Design the insulating deck round a splicer's welding arc, 3,000 a year. Datum: splice point, x along the fibre, z up, mm. "Paired" features repeat turned 180° about z.
- Stands on metal pads at (±21.4, ±14.5), z -17.5, M2 threads.
- Fills a housing opening 95 x 42.6, R6, flush at z -9.
- Two 2 mm electrodes lie along y at z 0, in line. Each has a 3.5 mm collar at |y| 16.5 to 18.5, which must fix it endwise.
- A 0.3 leaf holds each electrode down with 11 N, underside z 0.8, under a cap 9 wide at |y| 12. The leaf at y 12 spans x -9.5 to 2; the other is its paired twin. M2 inserts, 3 across and 4 long, at x ±7.
- Microscopes look up at 45° from both sides in y. Their noses are 8 across and end 14 from the splice point.
- Paired: carriage 22.5 x 17 at (30.5, 0) and arm 7.5 x 9.6 at (30.5, -13.5), both moving ±1.5 in x; stand 9 x 7 at (12, 0), rising through the deck to carry the fibre's groove; spring 5.4 outside at (12, -9.5), pushing up 2.1 N at z -11, on the stand's toe, which needs a knock stop near z -19; magnet 4 x 2 at (41, -15.5); arc lead 2 thick, passing down at (-10, 20.3).

The arc starts at 4 kV.

It must insulate, resist flame and hold its shape, so I mould it in flame-retardant PBT with 30 % glass.

The plate is 2 mm thick and 93.4 x 41.4 mm, which leaves 0.6 to 0.8 mm along its sides in the housing, and 1 mm at the corners. Two bridges rise to z 1.1 to carry the electrodes. An arch under both, up to z -3.2, lets the microscopes see the joint.

Moulding alone would not put two electrodes in line, so their 90° V is milled through both bridges in one pass, measured from the four legs. Behind each bridge stands a post. The collar fits between the two with under 0.1 mm of play, so the electrode's gap is set by its own length.

Openings for carriages and arms include their travel. Pegs 7.7 mm long hang inside the springs; they guide them and catch the toe in a knock. The legs' screws sit in wells reached from above, and the magnets in pockets flush with the deck.

The insert holes are 2.7 mm across. At 3 mm, as wide as the inserts, they would leave a hot insert no plastic to grip; now it melts 0.15 mm into the wall all round.

CAD program (FreeCAD, mm):

```python
"""Deck plate. The electrodes' V is milled in one pass, to its height above the legs."""

import math
import FreeCAD as App
import Part
from FreeCAD import Vector

DECK_Z = 83.5
BOSS_D = 6.2
WELL_W, WELL_L, WELL_R = 95, 42.6, 6
FIBRE_Z = 92.5
DECK_SCREWS = [(sx * 21.4, sy * 14.5) for sx in (1, -1) for sy in (1, -1)]
DECK_TOP = DECK_Z - FIBRE_Z
DECK_T = 2
DECK_SEAT = 1.5
DECK_FOOT = -17.5
STAGE_X = 30.5
STROKE = 3
CARRIAGE = (22.5, 17)
ARM = (6.5, 8.6)
FEED_Y = 13.5
STAND_X = 12
TOE_Y = -9.5
STAND_STOP = 7.7
SPRING_D = 5.4
MAGNET_D = 4
MAGNET_H = 2
ELECTRODE_D = 2
COLLAR = 2
BRIDGE_W = 20
BRIDGE_L = 9
BRIDGE_Y = 12
BRIDGE_SCREWS = 14
PLATE_Z = 0.8
PLATE_T = 0.3
PLATE_TIP = 2
ARCH_Z = -3.2
LEAD_NOTCH = (-10, 20.3)
KEEPERS = [(41, -15.5), (-41, 15.5)]
SIDES = (1, -1)


def tan(degrees):
    return math.tan(math.radians(degrees))


def halves(x, y):
    """A point and its twin, half a turn about z away."""
    return [(x, y), (-x, -y)]


def rounded(centre, width, length, radius):
    """The level outline of a rectangle, its corners rounded if there is a radius."""
    x, y = width / 2 - radius, length / 2 - radius
    corners = [centre + Vector(*c, 0) for c in ((x, y), (-x, y), (-x, -y), (x, -y))]
    if not radius:
        return Part.makePolygon(corners + corners[:1])
    edges = []
    for i, corner in enumerate(corners):
        following = corners[(i + 1) % 4]
        out = [Vector(0, radius, 0), Vector(-radius, 0, 0), Vector(0, -radius, 0), Vector(radius, 0, 0)][i]
        edges.append(Part.makeCircle(radius, corner, Vector(0, 0, 1), 90 * i, 90 * (i + 1)))
        edges.append(Part.makeLine(corner + out, following + out))
    return Part.Wire(edges)


def block(points, z, width, length, height, draft=1.0, radius=0.0):
    """Drafted blocks that rise from their feet at z."""
    inset = height * tan(draft)
    blocks = []
    for x, y in points:
        foot = rounded(Vector(x, y, z), width, length, radius)
        if draft:
            head = rounded(
                Vector(x, y, z + height),
                width - 2 * inset,
                length - 2 * inset,
                max(radius - inset, 0),
            )
            blocks.append(Part.makeLoft([foot, head], True, True))
        else:
            blocks.append(Part.Face(foot).extrude(Vector(0, 0, height)))
    return blocks


def rod(points, z, radius, height):
    """Upright cylinders that rise from z."""
    return [Part.makeCylinder(radius, height, Vector(x, y, z)) for x, y in points]


def peg(points, z, d, height, draft=1.0):
    """Drafted posts or cored holes, d across at their tips, which lie at z; their roots lie at z + height."""
    return [
        Part.makeCone(d / 2, d / 2 + height * tan(draft), height, Vector(x, y, z))
        for x, y in points
    ]


stock = 0.0

under, top, apex = DECK_TOP - DECK_T, PLATE_Z + PLATE_T, ELECTRODE_D / math.sqrt(2)

deck = block([(0, 0)], under, WELL_W - 1.6, WELL_L - 1.2, DECK_T, 0, WELL_R)[0]
deck = deck.cut(block([(0, 0)], under, 2 * STAGE_X, 9, DECK_T, 0))
deck = deck.cut(
    block(halves(STAGE_X, 0), under, CARRIAGE[0] + STROKE + 1.5, CARRIAGE[1] + 1.5, DECK_T, 0, 1)
)
deck = deck.cut(
    block(halves(STAGE_X, 1 - FEED_Y), under, ARM[0] + STROKE + 2, ARM[1] + 4, DECK_T, 0, 1)
)
# the lead notches, open at the deck's edge
deck = deck.cut(rod(halves(LEAD_NOTCH[0], LEAD_NOTCH[1] - 0.5), under, 1.5, DECK_T))
deck = deck.cut(block(halves(*LEAD_NOTCH), under, 3, 1, DECK_T, 0))

# the electrode bridges
deck = deck.fuse(
    block(halves(0, BRIDGE_Y), DECK_TOP, BRIDGE_W + 0.3, BRIDGE_L + 0.3, top - DECK_TOP, 0.9, 1)
)
deck = deck.cut(  # the electrode plate's bed
    block(
        halves(PLATE_TIP + 0.8 - BRIDGE_W / 2, BRIDGE_Y),
        PLATE_Z, BRIDGE_W, BRIDGE_L + 1, PLATE_T, 0,
    )
)
deck = deck.cut(  # narrower than the 3 mm inserts, which are set in hot
    rod(
        [(sx * BRIDGE_SCREWS / 2, sy * BRIDGE_Y) for sx in SIDES for sy in SIDES],
        ARCH_Z, 1.35, top - ARCH_Z,
    )
)

# guides the stand's spring, and stops the stand in a knock
deck = deck.fuse(peg(halves(STAND_X, TOE_Y), under - STAND_STOP, SPRING_D - 2, STAND_STOP))

# the room under both electrode bridges, through which the microscopes look
deck = deck.cut(
    block([(0, 0)], under, BRIDGE_W - 3.6, 2 * BRIDGE_Y + BRIDGE_L + 1.6, ARCH_Z - under, 3)
)

# the electrode's collar lies between bridge and post, and so sets the gap
deck = deck.fuse(
    block(halves(0, BRIDGE_Y + BRIDGE_L / 2 + COLLAR + 1), DECK_TOP, 5, 2.1, -DECK_TOP)
)

# the room of a 90 degree groove along y
groove_l = 2 * BRIDGE_Y + BRIDGE_L + COLLAR
groove = Part.makePolygon(
    [
        Vector(x, -groove_l / 2, stock - apex + z)
        for x, z in [(0, 0), (3, 3), (-3, 3), (0, 0)]
    ]
)
deck = deck.cut(Part.Face(groove).extrude(Vector(0, groove_l, 0)))

# the legs and their screws
deck = deck.fuse(peg(DECK_SCREWS, DECK_FOOT, 6.8, under - DECK_FOOT))
deck = deck.cut(peg(DECK_SCREWS, DECK_FOOT + DECK_SEAT, 4.3, 9))
deck = deck.cut(rod(DECK_SCREWS, DECK_FOOT, 1.1, DECK_SEAT))

# the keepers' magnet pockets
deck = deck.fuse(rod(KEEPERS, DECK_TOP - MAGNET_H - 1.2, BOSS_D / 2, 1.2))
deck = deck.cut(rod(KEEPERS, DECK_TOP - MAGNET_H, MAGNET_D / 2 + 0.1, MAGNET_H))

result = deck.removeSplitter()
Part.show(result)
```
